Subject: splitter plate for the arc chutes of our breakers

A chute cuts the arc of a 5 kA short circuit into short pieces so that it dies. It holds 13 of these plates, and with a runner behind them they make 13 gaps for a phase peak of 327 V. The arc comes in at one end of the plates, and its gas must be able to leave at the other.

Two insulating cheeks carry the stack. Their inner faces are 13.4 mm apart and they are 0.8 mm thick. Each has a row of slots at a pitch of 1.6 mm; a slot is 4.96 mm long, centred on the plate's length, and its height will follow your plate. Outside the cheeks, the pole's walls are 15.4 mm apart. Along the arc's way, ribs leave 15.2 mm.

A product has six chutes and we build 20,000 a year, so we need 1,560,000 plates. They stand in indoor air.

At 1.56 million a year the plate should be one flat blank without bends. I stamp it from DC01 steel, because steel draws the arc in magnetically, and plate it with zinc against rust.

The plate is 0.8 mm thick. At a pitch of 1.6 mm this leaves gaps of 0.8 mm between the plates. With the one to the runner there are 13, and each takes 327/13 = 25 V.

The body is 13.4 × 15 mm, which fills the width between the cheeks and leaves 0.2 mm between the ribs. A V notch, 7.8 mm wide at its mouth, opens toward the arc and runs 6.7 mm deep. The steel on both sides and behind pulls the arc toward the root of the notch, away from the contacts.

A tab on each side, 5 mm long, sits in the cheek's slot with 0.04 mm of grip, so the stack holds together until it is in the pole. Over the tabs the plate measures 15.2 mm, 0.1 mm short of the pole's wall on each side. It is the same from both faces and can't be fitted wrong side up.

The part in CadQuery (millimetres):

```python
"""Arc plate. Flat, with its notch toward +Y."""

import cadquery as cq

PLAY = 0.1  # how far each tab stands out beyond its cheek
FIBRE_T = 0.8  # sheet for arc chutes and insulation
ARC_T = 0.8
ARC_L = 15
ARC_W = 13.4
ARC_TAB = 5


def mirrored(points):
    """A whole outline from its right half."""
    return points + [(-x, y) for x, y in points[::-1] if x]


notch_half, notch_root, corner = 3.6, 0, 0.5
side, end, tab = ARC_W / 2, ARC_L / 2, ARC_W / 2 + FIBRE_T + PLAY
profile = mirrored([(side, -end), (side, -ARC_TAB / 2), (tab, -ARC_TAB / 2), (tab, ARC_TAB / 2), (side, ARC_TAB / 2), (side, end),
                    (notch_half, end), (0, notch_root)])

result = (
    cq.Workplane("XY")
    .polyline(profile)
    .close()
    .extrude(ARC_T / 2, both=True)
    .edges("|Z")
    .edges("<Y or >Y")
    .fillet(corner)
    .edges("|Z")
    .edges(cq.selectors.NearestToPointSelector((0, notch_root, 0)))
    .fillet(0.6)
)
```
